Under the cast base of a robot arm a round well, 130 mm across, gives access to bolts and a grease drain, and it needs a removable cover against dirt and swarf. The cover lies in a recess 158 mm across, whose flat seat has four M4 threads on a 144 mm circle; the plane on which the base stands is 7 mm below that seat, and nothing may reach it, as the arm may be bolted to a flat table. It carries only its own weight, sees some coolant, comes off for grease changes, and 300 are needed a year.

The cover carries nothing, so height decides its thickness. An M4 cap screw's head is 4 mm high. With 2 mm of sheet the heads end 6 mm below the seat and stay 1 mm clear of the table; 3 mm of sheet would put them on it.

I make it a flat disc of DC01, laser-cut and painted, with no forming and no tool. At 156 mm across it has 1 mm of play all round in the recess, which allows for paint and drops in without care. It overlaps the edge of the well by 13 mm. Four 4.5 mm holes on the 144 mm circle take the screws and leave 3.75 mm of steel to the rim.

CAD program (CadQuery, mm):

```python
"""Closing plate."""

import cadquery as cq

CLEAR = {3: 3.4, 4: 4.5, 5: 5.5, 6: 6.6, 8: 9, 10: 11, 16: 18}

CLOSING_D = 156
CLOSING_T = 2

result = (
    cq.Workplane("XY")
    .circle(CLOSING_D / 2)
    .extrude(CLOSING_T)
    .faces(">Z")
    .workplane()
    .polarArray(144 / 2, 45, 360, 4)
    .hole(CLEAR[4])
)
```
